Datum: the elbow's axis, with z up the forearm; x away from the body, y to the front.
- Job: the front half of the cover on a robot's right forearm. It goes on after the servos are in and the finger cords are strung.
- Rear half: meets it on the plane y = 0. Near the top its screws, 2.2 mm, come through at x = ±35, z = -60.5.
- Upper support: a plate 76 mm across from z = -52 to -55.5, whose lowest 1.8 mm is a rim 82 mm across. It has no screw holes for the cover.
- Wrist housing: a drum 45.6 mm across, from z = -176 to -198. It takes 2.2 mm screws at z = -190, 55 degrees to each side of the front.
- The servos' pulleys in this half reach out to radius 31.8 at z = -68.
- Only touch loads. White, smooth. 20 a year.

The cover has to go on after the cords are strung, so it is a half shell that closes from the front. It tapers in a smooth curve from radius 44 at the top to 27 at the wrist. Printed in PA12 with a 2.2 mm wall, it needs no mould, and it is painted white.

The upper support offers no screws, so the shell grips it: a groove of radius 41.3 closes round the 82 mm rim and keeps the cover from sliding along the arm. About 2.5 mm of wall remains outside the groove.

At the wrist a 46 mm bore fits over the housing, and two 2.2 mm screws hold it there with their heads sunk. Near the top two lugs inside the shell take the rear half's screws in 1.7 mm pilot holes, so no screw shows on the front there.

A long, shallow scoop shapes the front, toward the body. The wall follows it inward, and passes the nearest pulley by about 1.1 mm. A scoop 1 mm deeper would leave only about 0.1 mm. That is too little: the cover has 0.3 mm of play round the rim, and printed PA12 strays by about as much, so the pulley could rub. The gap must still be checked on the first print.

The scoop is turned 40 degrees from the front, which keeps the whole of it in this half, with the wall behind it. At 57 degrees it would face the body more squarely, but cut across the joint with the rear half, from about z = -71 to -122. There a strip of this half's edge would stand free for about 50 mm, only about 3 by 2 mm at its thinnest, and a firm touch could snap it. At 45 degrees a corner of that wall would still cross the joint and be left as a loose sliver in the rear half. The rear half's designer is asked to set SCOOP_ANGLE to 40 degrees there too, which leaves that half with no scoop.

The part in CadQuery (millimetres):

```python
"""Right forearm front. It is drawn as the left one, whose front is -y, and mirrored at the end, so that its front is +y."""

import cadquery as cq

SHELL_WALL = 3.2  # only sets how deep the screw holes are drilled; this cover's own wall is SLEEVE_WALL
FOREARM_L, SLEEVE_TOP, SLEEVE_WALL = 198, -52, 2.2
SLEEVE = [(44, SLEEVE_TOP), (40.5, -100), (34.5, -155), (27, -FOREARM_L)]  # radius, height
SCOOP_ANGLE, SCOOP_W, SCOOP_TOP, SCOOP_DEPTH = 40, 46, -63, 6.5  # the angle keeps its wall clear of the joint, the depth clear of the pulleys
SLEEVE_SCREW_Z, SLEEVE_SCREW_ANGLE, SLEEVE_SCREW_R = -190, 55, 26
SLEEVE_LUG_X, SLEEVE_LUG_Z, SLEEVE_LUG_T = 35, -60.5, 3
BED_R = 38
BED_T = 3.5
BED_RIM_R = 41
BED_RIM_T = 1.8
WRIST_R = 22.8
CLEAR = {2: 2.4, 2.2: 2.6, 2.9: 3.4, 3: 3.4, 3.5: 4, 4: 4.5, 5: 5.5, 6: 6.6, 8: 9}
PILOT = {2.2: 1.7, 2.9: 2.3, 3.5: 2.7}  # for thread-forming screws in plastic


def disc(z, d, height):
    """A cylinder on the z axis that starts at height z."""
    return cq.Workplane("XY", origin=(0, 0, z)).circle(d / 2).extrude(height)


def between(rows, z):
    """The row at height z, on smooth curves that pass through the given rows and never overshoot them."""
    k = min(max(sum(row[0] <= z for row in rows) - 1, 0), len(rows) - 2)
    rates = [[(v - u) / (b[0] - a[0]) for u, v in zip(a, b)] for a, b in zip(rows, rows[1:])]
    slopes = [rates[0], *([2 * p * q / (p + q) if p * q > 0 else 0 for p, q in zip(a, b)] for a, b in zip(rates, rates[1:])), rates[-1]]
    h = rows[k + 1][0] - rows[k][0]
    t = (z - rows[k][0]) / h
    return tuple((1 + 2 * t) * (1 - t) ** 2 * a + t * (1 - t) ** 2 * h * p + t * t * (3 - 2 * t) * b + t * t * (t - 1) * h * q
                 for a, b, p, q in zip(rows[k], rows[k + 1], slopes[k], slopes[k + 1]))


def sleeve_r(z):
    return between([(h, r) for r, h in SLEEVE[::-1]], z)[1]


def scoop(grow):
    """The long recess on the inner front of the forearm, grown by so much, facing mostly -y and partly -x."""
    top, low = SCOOP_TOP + grow, -172 - grow
    corners = [(-SCOOP_W / 2 - grow, top), (-13 - grow, low), (13 + grow, low), (SCOOP_W / 2 + grow, top)]
    outline = (
        cq.Sketch()
        .polygon([*corners, corners[0]])
        .vertices(">Y").fillet(17 + grow)
        .reset()
        .vertices("<Y").fillet(6 + grow)
        .reset()
    )
    floor = [(sleeve_r(-55) - SCOOP_DEPTH - 1.5, -55), (sleeve_r(-140) - SCOOP_DEPTH + 1.5, -140), (sleeve_r(-180) + 1, -180)]
    section = (
        cq.Sketch()
        .polygon([(0, -55), *((r - grow, z) for r, z in floor), (0, -180), (0, -55)])
        .vertices(">>Y[1]").fillet(60)
        .reset()
    )
    core = cq.Workplane("XZ").placeSketch(section).revolve(360, (0, 0, 0), (0, 1, 0))
    return (
        cq.Workplane("XZ", origin=(0, -15, 0))
        .placeSketch(outline)
        .extrude(40)
        .cut(core)
        .rotate((0, 0, 0), (0, 0, 1), -SCOOP_ANGLE)
    )


def sleeve_body(wall):
    points = [(r - wall, z) for r, z in SLEEVE]
    return (
        cq.Workplane("XZ")
        .moveTo(*points[0])
        .spline(points[1:], includeCurrent=True)
        .lineTo(0, -FOREARM_L)
        .lineTo(0, SLEEVE_TOP)
        .close()
        .revolve(360, (0, 0, 0), (0, 1, 0))
    )


def forearm_shell():
    rim = SLEEVE_TOP - BED_T
    lugs = (
        cq.Workplane("XY", origin=(0, -9, SLEEVE_LUG_Z - 4))
        .pushPoints([(s * (SLEEVE_LUG_X + 3), 0) for s in (1, -1)])
        .box(14, 9 + SLEEVE_LUG_T, 9, centered=(True, False, False))
    )
    hollow = (
        sleeve_body(SLEEVE_WALL)
        .cut(scoop(SLEEVE_WALL))
        .cut(disc(-FOREARM_L, 80, 14))
        .cut(disc(SLEEVE_TOP, 100, -(BED_T + 2.2)))
        .cut(lugs)
    )
    shell = (
        sleeve_body(0)
        .faces("<Z").edges().fillet(2)
        .cut(scoop(0))
        .cut(hollow)
        .cut(disc(-FOREARM_L, 2 * WRIST_R + 0.4, 15))
        .cut(disc(SLEEVE_TOP, 2 * BED_R + 0.6, -(BED_T + 2.2)))
        .cut(disc(rim - 0.2, 2 * BED_RIM_R + 0.6, BED_RIM_T + 0.4))
    )
    seat = cq.Workplane("XZ", origin=(0, -SLEEVE_SCREW_R, SLEEVE_SCREW_Z)).circle(4.8 / 2).extrude(5)
    hole = (
        cq.Workplane("XZ", origin=(0, -SLEEVE_SCREW_R - 2, SLEEVE_SCREW_Z))
        .circle(CLEAR[2.2] / 2)
        .extrude(-(SHELL_WALL + 4))
    )
    for s in (1, -1):
        for tool in (seat, hole):
            shell = shell.cut(tool.rotate((0, 0, 0), (0, 0, 1), s * SLEEVE_SCREW_ANGLE))
    return shell


def make_left_forearm_front():
    half = cq.Workplane("XY", origin=(0, -50, -FOREARM_L)).box(100, 50, FOREARM_L + SLEEVE_TOP, centered=(True, False, False))
    pilots = (
        cq.Workplane("XZ")
        .pushPoints([(s * SLEEVE_LUG_X, SLEEVE_LUG_Z) for s in (1, -1)])
        .circle(PILOT[2.2] / 2)
        .extrude(7.5)
    )
    return forearm_shell().intersect(half).cut(pilots)


result = make_left_forearm_front().mirror("XZ")
```
